At the tail of a small quadcopter, an antenna must stand up and back, clear of the battery, and survive crashes. Please design its holder; 1,500 a year.

Datum: the axis of the rear post, with height zero at the top plate's underside.
- The post is 5 mm across, knurled, and reaches 19 mm down from zero.
- The top plate is 2 mm thick. Its tail ends in a curve of about 4 mm radius round the post's axis.
- The antenna stem is 3.5 mm in diameter and should lean back at 40 to 45° above level. Cable ties will secure it.
- Its thin lead has to come down behind the post into the electronics bay.

Stay within 30 mm behind the axis and 15 mm above zero, so the frame fits its case. The holder must not swing round the post. It should go on by hand, without screws.

A rigid holder would snap or break the antenna, so this one is moulded in TPU, which bends and returns.

The collar's bore is 4.85 mm, so it stretches over the 5 mm post under thumb pressure and grips the knurl. A 5.8 mm mouth starts it. The collar is 6.8 mm high below the plate. A lip then rises 2 mm round the plate's tail with 0.15 mm of play. The tail is round there, so the lip stops a swing only after about 20°; up to that the collar's grip must hold, which is to be tested.

The tube leans at 43°. Two grooves, 0.7 mm deep, locate the cable ties, which squeeze the soft wall onto the stem. A neck joins tube and collar.

The mould parts on the plane of symmetry, and slides form the upright bores and the seat for the plate's tail. The slanted 3.5 mm bore is drilled afterwards in a jig, which saves another slide. A 3 mm hole 5.7 mm behind the post's axis meets it and leads the cable down.

The model, in OpenSCAD:

```openscad
/* Antenna mount. The origin is on the rear post's axis at the collar's underside, 6.8 below the top plate's underside; x points to the rear, z up. */

$fn = 96;
eps = 0.01;

PLATE = 2;  // thickness of the top plate

// The same corners on the other side of the centre line, in the same sense.
function across(corners) = [for (i = [len(corners) - 1 : -1 : 0]) [corners[i][0], -corners[i][1], corners[i][2]]];

// A symmetric outline from one half.
function whole(half) = concat(half, across(half));

TAIL_R = 4.1;
STANDOFF_D = 5;
MOUNT_H = 6.8;  // up to the top plate
MOUNT_BORE = STANDOFF_D - 0.15;  // the soft collar stretches over the knurl under a thumb
MOUNT_MOUTH = 5.8;
MOUNT_OUTLINE = whole([[9, 3.7, 2], [6, 4.1, 3], [3.6, 5.3, 4], [-0.8, 5.2, 3], [-4.2, 2.8, 3]]);
CHEEK_Y = 5.6;
CHEEK_H = 5;
CHEEK_SLOPE = 1.6;
CHEEK_OUTLINE = whole([[5.8, 3.6, 0], [4.2, CHEEK_Y, 1.5], [-1.8, CHEEK_Y, 0.8], [-2.8, 3, 0]]);
LIP_FROM = 0.6;
LIP_PLAY = 0.15;
NECK = whole([[12.6, 3.2, 0], [5.6, 3.7, 0]]);
TUBE_ANGLE = 43;
TUBE_L = 15.8;
TUBE_FOOT = [6.6, 3.2];  // x and z where the tube's axis starts
TUBE_PROFILE = [[0, 0, 0], [0, 3.3, 0], [3, 3.6, 0], [9, 3.6, 1.5], [10.2, 2.9, 0.8], [10.8, 2.9, 0.8], [11.7, 3.6, 1.2], [12.7, 3.6, 1.2],
                [13.6, 2.9, 0.8], [14.2, 2.9, 0.8], [15, 3.4, 0.8], [TUBE_L, 3.4, 0.3], [TUBE_L, 0, 0]];  // two grooves for the cable ties that squeeze it onto the antenna
ANTENNA_BORE = 3.5;
ANTENNA_DEPTH = 16.5;
COAX_X = 5.7;  // the lead turns down behind the standoff
COAX_BORE = 3;
COAX_DEPTH = 4;

function unit(v) = v / norm(v);

// The points of an arc of radius r that rounds corner p between a and b.
function arc(a, p, b, r) =
    let (u = unit(a - p), v = unit(b - p),
         half = acos(u * v) / 2,
         centre = p + unit(u + v) * r / sin(half),
         start = p + u * r / tan(half) - centre,
         from = atan2(start.y, start.x),
         turn = (u.y * v.x - u.x * v.y > 0 ? 1 : -1) * (180 - 2 * half),
         n = max(2, ceil($fn * abs(turn) / 360)))
    [for (i = [0 : n]) centre + r * [cos(from + turn * i / n), sin(from + turn * i / n)]];

// An outline through corners [x, y, radius].
function outline(corners) =
    let (n = len(corners), p = [for (c = corners) [c[0], c[1]]])
    [for (i = [0 : n - 1])
        each corners[i][2] > 0 ? arc(p[(i + n - 1) % n], p[i], p[(i + 1) % n], corners[i][2]) : [p[i]]];

// Puts z along the tube's axis, with -x on its upper side.
module on_tube() {
    translate([TUBE_FOOT[0], 0, TUBE_FOOT[1]])
        rotate([0, 90 - TUBE_ANGLE, 0])
            children();
}

module cheeks() {
    top_y = CHEEK_Y - CHEEK_SLOPE;
    top_z = CHEEK_H + CHEEK_SLOPE;
    intersection() {
        rotate([90, 0, 90])
            linear_extrude(height = 2 * MOUNT_H, center = true)
                polygon([[CHEEK_Y, 0], [CHEEK_Y, CHEEK_H], [top_y, top_z],
                         [-top_y, top_z], [-CHEEK_Y, CHEEK_H], [-CHEEK_Y, 0]]);
        linear_extrude(height = MOUNT_H)
            polygon(outline(CHEEK_OUTLINE));
    }
}

module neck() {
    intersection() {
        linear_extrude(height = MOUNT_H + PLATE)
            polygon(outline(NECK));
        on_tube()
            translate([-TUBE_L, -TUBE_L / 2, -TUBE_L])
                cube([TUBE_L, TUBE_L, 2 * TUBE_L]);
    }
}

module tube() {
    on_tube()
        rotate_extrude()
            polygon([for (p = outline(TUBE_PROFILE)) [p.y, p.x]]);
}

module mount_moulding() {
    difference() {
        union() {
            // Collar with two flat cheeks
            linear_extrude(height = MOUNT_H + PLATE)
                polygon(outline(MOUNT_OUTLINE));
            cheeks();
            // Neck from the collar to the tube's upper side
            neck();
            // Antenna tube
            tube();
        }
        // Seat for the top plate's tail, with a lip round it
        translate([0, 0, MOUNT_H])
            linear_extrude(height = PLATE + eps) {
                circle(TAIL_R + LIP_PLAY);
                translate([LIP_FROM - 4 * TAIL_R, -2 * TAIL_R])
                    square(4 * TAIL_R);
            }
        // Ways for the antenna's lead and the standoff
        translate([COAX_X, 0, -eps])
            cylinder(h = COAX_DEPTH + eps, d = COAX_BORE);
        translate([0, 0, -eps]) {
            cylinder(h = MOUNT_H + PLATE, d = MOUNT_BORE);
            cylinder(h = (MOUNT_MOUTH - MOUNT_BORE) / 2 + eps, r1 = MOUNT_MOUTH / 2 + eps, r2 = MOUNT_BORE / 2);
        }
    }
}

difference() {
    mount_moulding();
    on_tube()
        translate([0, 0, TUBE_L - ANTENNA_DEPTH])
            cylinder(h = ANTENNA_DEPTH + eps, d = ANTENNA_BORE);
}
```
